- Clamps the front rubber blade of a floor scrubber's squeegee to its curved housing. Operators change the blade by hand.
- Datum: the centre of the housing's curve, on the machine's centre line, and the floor at z 0.
- Housing face: hollow, radius 718.3 mm.
- Blade: 3 mm thick, on that face, spanning ±36.8° and z 0 to 59. Its lowest 15 mm must bend freely.
- Thumb screws M6 at z 38, at ±6.6°, ±19.8° and ±33°.
- Two 4 mm wheel brackets stand on the strip's exposed face, 291 mm each side of the centre line, from z 23.5 to 55.5. Each carries up to 50 N.
- Dirty water, grit and detergent.
- 2,000 a year.

The strip has to press the rubber evenly between screws about 165 mm apart, and it lives in dirty water where a coating would soon be scratched. It is therefore 2 mm stainless steel 304, laser cut flat and rolled to lie on the blade, with a middle radius of 714.3 mm.

It runs from z 18 to 59. The top is level with the blade's, and the lowest 18 mm of rubber stays free to bend. It spans ±35°, about 873 mm of arc, so it ends 2° beyond the last screws and just short of the blade's ends.

Six 7 mm holes give the M6 thumb screws 1 mm of play, which takes up small errors in the rolling. Nothing else passes through the strip, so it is left whole between them. A slot 7 mm high there would take 7 of its 41 mm of height midway between screws, where it presses the rubber least. The wheel brackets are welded to the face, and the strip is passivated afterwards.

CAD program (CadQuery, mm):

```python
"""Front strip."""

import cadquery as cq

THIN = 2
FRONT = (-752, 718.3, -1)
FRONT_KNOBS = (6.6, 19.8, 33)
KNOB_Z = 38
BLADE = 3
STRIP_Z = (18, 59)
FRONT_ARCS = (36.8, 35)
BLADE_HOLE = 7
SIDES = (-1, 1)

centre, r, way = FRONT
angle = FRONT_ARCS[1]

# A rolled strip about the blade's centre
result = (
    cq.Workplane("XZ")
    .moveTo(r + way * (BLADE + THIN / 2), sum(STRIP_Z) / 2)
    .rect(THIN, STRIP_Z[1] - STRIP_Z[0])
    .revolve(2 * angle, (0, 0, 0), (0, 1, 0))
    .rotate((0, 0, 0), (0, 0, 1), -angle)
)

site = cq.Workplane("YZ", origin=(r, 0, KNOB_Z))
hole = site.circle(BLADE_HOLE / 2).extrude(8, both=True)
for a in FRONT_KNOBS:
    for s in SIDES:
        result = result.cut(hole.rotate((0, 0, 0), (0, 0, 1), s * a))
```
